Under a robot's laser head we need a closing plate that also carries the laser. All positions run from the beam axis.

The housing is a tube, 60 mm square outside and 56 mm inside. The laser stands on your part with M3 threads at ±16 mm both ways. Four pillars with M3 threads stand at ±24 mm. The beam leaves on the axis through a 10 mm aperture. Cooling air, 2 litres a second, comes down in a ring between radii 11.5 and 19 mm and must get out with little resistance. The beam should sit central in the tube within about 0.1 mm. Crop passes close below, so nothing may stick out there. Laser and later instruments hang about 10 N on it, acceleration included. Field dust and sun; make ten a year.

Centring decides the form: a 2 mm plate, 60 mm square, with a raised spigot 2 mm high. A spigot of 55.8 mm has 0.1 mm of play a side in a tube of exactly 56 mm. That alone uses up the 0.1 mm allowed, and a drawn or extruded tube's own tolerance and the screws that place the laser on the plate come on top. So each spigot is milled to its own tube, 0.05 mm a side smaller than the inside measured both ways: 55.9 mm for a tube of exactly 56 mm. That leaves 0.05 mm for placing the laser. Countersunk heads can't keep to that: they pull the laser to wherever cones and threads lie, easily 0.1 mm off. So the laser's four holes are counterbored from below, 6 mm wide and 2.2 mm deep, for low-head M3 screws with heads 2 mm high. These stay sunk, and in 3.4 mm holes the laser can shift 0.2 mm each way. Before they are tightened, its aperture is centred in the beam hole to 0.03 mm under a measuring microscope. With beam hole and spigot milled in one setting, that makes 0.08 mm in all along each side. Toward a corner, where the play of both sides adds up to 0.07 mm, it makes 0.10 mm. The spigot's edge has a 0.3 mm lead-in. The step in height means milling, from 6061-T6 plate.

Four curved slots, 7.5 mm wide, lie exactly under the air ring. Together they open 576 mm², so 2 litres a second leave at 3.5 m/s. Spokes 2.9 mm wide and 4 mm thick remain between them, ample for 10 N.

The beam hole is 14 mm, 2 mm clear of the aperture all round.

Four countersunk M3 holes take the pillars and the four counterbored ones the laser, so no head stands out over the crop. It is anodised black against stray reflections.

The model, in FreeCAD, has the spigot for a tube of exactly 56 mm inside:

```python
"""Bottom lid."""

import math
import FreeCAD as App
import Part
from FreeCAD import Vector

CLEAR = {3: 3.4, 4: 4.5, 5: 5.5, 6: 6.6, 8: 9}  # clearance holes
LEAD_IN = 0.3
CSK_D = 6.72
LOW_HEAD_BORE, LOW_HEAD_DEPTH = 6, 2.2  # for low-head M3 screws, whose heads are 5.5 wide and 2 high
YOKE_R = 2
CASE = 60
CASE_WALL = 2
CASE_R = 1
LID = 2
SPIGOT, SPIGOT_SIDE = 2, CASE - 2 * CASE_WALL - 0.1  # on the bottom lid; milled 0.05 a side under the tube's measured inside
PILLARS = [(a * 24, b * 24) for a in (-1, 1) for b in (-1, 1)]
BEAM_HOLE = 14
FAN_HOLES = [(a * 16, b * 16) for a in (-1, 1) for b in (-1, 1)]  # for the laser's M3 threads
SINK_CORE = 11.5
SINK_RIM = 19
OUTLET_RADIUS, OUTLET_WIDTH, OUTLET_ARC = (SINK_CORE + SINK_RIM) / 2, SINK_RIM - SINK_CORE, 50
Z = Vector(0, 0, 1)


def rounded_plate(side, height, radius, z):
    """A square plate centred on the Z axis, with rounded corners."""
    plate = Part.makeBox(side, side, height, Vector(-side / 2, -side / 2, z))
    return plate.makeFillet(radius, [e for e in plate.Edges if abs(e.Length - height) < 1e-6])


def holes(points, d):
    """Through holes, square to the lid."""
    return [Part.makeCylinder(d / 2, LID + SPIGOT + 2, Vector(x, y, -1)) for x, y in points]


def outlet():
    """An arc slot with round ends, centred on +X."""
    def polar(r, angle):
        return Vector(r * math.cos(angle), r * math.sin(angle), 0)

    a = math.radians(OUTLET_ARC / 2)
    r_in, r_out = SINK_CORE, SINK_RIM
    end = polar(OUTLET_RADIUS, a) + polar(OUTLET_WIDTH / 2, a + math.pi / 2)
    start = Vector(end.x, -end.y, 0)
    wire = Part.Wire([
        Part.Arc(polar(r_out, -a), polar(r_out, 0), polar(r_out, a)).toShape(),
        Part.Arc(polar(r_out, a), end, polar(r_in, a)).toShape(),
        Part.Arc(polar(r_in, a), polar(r_in, 0), polar(r_in, -a)).toShape(),
        Part.Arc(polar(r_in, -a), start, polar(r_out, -a)).toShape(),
    ])
    return Part.Face(wire).extrude(Z * (LID + SPIGOT))


def make_bottom_lid():
    """Its spigot centres it in the case, and the laser is centred in its beam hole before the screws are tightened."""
    spigot = rounded_plate(SPIGOT_SIDE, SPIGOT, YOKE_R, LID)
    spigot = spigot.makeChamfer(LEAD_IN, [e for e in spigot.Edges if e.CenterOfMass.z > LID + SPIGOT - 1e-4])
    piece = rounded_plate(CASE, LID, CASE_R, 0).fuse(spigot).removeSplitter()

    slot = outlet()
    piece = piece.cut([slot.rotated(Vector(0, 0, 0), Z, 90 * k) for k in range(4)])
    piece = piece.cut(holes([(0, 0)], BEAM_HOLE) + holes(PILLARS + FAN_HOLES, CLEAR[3]))
    sinks = [Part.makeCone(CSK_D / 2, CLEAR[3] / 2, (CSK_D - CLEAR[3]) / 2, Vector(*at, 0)) for at in PILLARS]
    bores = [Part.makeCylinder(LOW_HEAD_BORE / 2, LOW_HEAD_DEPTH, Vector(*at, 0)) for at in FAN_HOLES]  # flat seats let the laser shift
    return piece.cut(sinks + bores)


result = make_bottom_lid()
Part.show(result)
```
